The scoop of a toy excavator is a middle piece between two flat cheeks, 42 mm apart, that are glued on and cut to the same outline. This middle piece forms the scoop's floor and back. It swings on an 8 mm pin, the datum, at the tip of a 14 mm thick arm whose end is rounded to a 9 mm radius and whose sides widen slightly from there. The pin carries two rubber rings, 9 mm across when free, and is pushed in dry from one side. The scoop should hold at least 30 ml of sand or beans, about 0.5 N, and turn through at least half a circle on the arm, with a firm stop at each end. Build 2,000 a year.

The volume comes first. A scoop of about 860 mm² in side view across the 42 mm width holds 36 ml. The walls round it are 4 to 6 mm thick, enough to glue the cheeks to, and the inside corners are rounded to 5 and 7 mm for a cutter.

The arm runs in a notch 14.5 mm wide. The notch has two flat floors, each 9.5 mm from the pin and 30° apart, so the arm's end clears them by 0.5 mm and its sides come to rest on one or the other. That gives 180 + 30 = 210° of travel. The back wall stays whole behind the notch, 4.4 mm at its thinnest, so nothing leaks out there.

The pin's bore is 8.1 mm. On the side where the pin enters, a 60° countersink opens to 9.5 mm, wider than the free rings, and squeezes them in without cutting them. The piece is routed from beech.

CAD program (CadQuery, mm):

```python
"""Bucket core."""

import math
import cadquery as cq

GLUE_GAP = 0.1  # on the pin's diameter; it is glued in the cheeks alone, and stays dry in this piece
PIN_D = 8
PIN_HOLE = PIN_D + GLUE_GAP
SIDE_PLAY = 0.25
LEAD_IN_D = 9.5
BAR_T = 14
SLOT_W = BAR_T + 2 * SIDE_PLAY
BUCKET_W, CHEEK_T = 54, 6
CORE_W = BUCKET_W - 2 * CHEEK_T
LIP = (56, -18.5, 2)
BUCKET = [(0, 0, 7), LIP, (29.5, 21.5, 7)]
SCOOP = [(33, -31, 0), (59, -31, 0), (30.5, 24.5, 5), (12, 11, 7)]  # holds 36 ml inside walls of 4 to 6
NOTCH_DEPTH, NOTCH_LEAN = 9.5, 30  # the notch's two floors, on which the arm stops: from the pin, and the angle between


def rounded(corners, thickness):
    """A block on z = 0 over a polygon that has a radius at each corner."""
    block = cq.Workplane("XY").polyline([corner[:2] for corner in corners]).close().extrude(thickness)
    for x, y, radius in corners:
        if radius:
            block = block.edges(cq.selectors.NearestToPointSelector((x, y, thickness / 2))).fillet(radius)
    return block


def belt(circles):
    """An outline of the tangents round circles that are listed anticlockwise."""
    touch = []
    for (x0, y0, r0), (x1, y1, r1) in zip(circles, circles[1:] + circles[:1]):
        run = math.hypot(x1 - x0, y1 - y0)
        out = math.atan2(y1 - y0, x1 - x0) - math.acos((r0 - r1) / run)
        c, s = math.cos(out), math.sin(out)
        touch.append(((x0 + r0 * c, y0 + r0 * s), (x1 + r1 * c, y1 + r1 * s)))
    outline = cq.Workplane("XY").moveTo(*touch[0][0])
    for (_, end), (onward, _) in zip(touch, touch[1:] + touch[:1]):
        outline = outline.lineTo(*end).tangentArcPoint(onward, relative=False)
    return outline.close()


core = belt(BUCKET).extrude(CORE_W).cut(rounded(SCOOP, CORE_W))
for lean in (0, NOTCH_LEAN):
    notch = (
        cq.Workplane("XY")
        .box(2 * NOTCH_DEPTH, LIP[0], SLOT_W)
        .rotate((0, 0, 0), (0, 0, 1), lean)
        .translate((0, 0, CORE_W / 2))
    )
    core = core.cut(notch)

result = core.faces(">Z").workplane(origin=(0, 0, CORE_W)).cskHole(PIN_HOLE, LEAD_IN_D, 60)
```
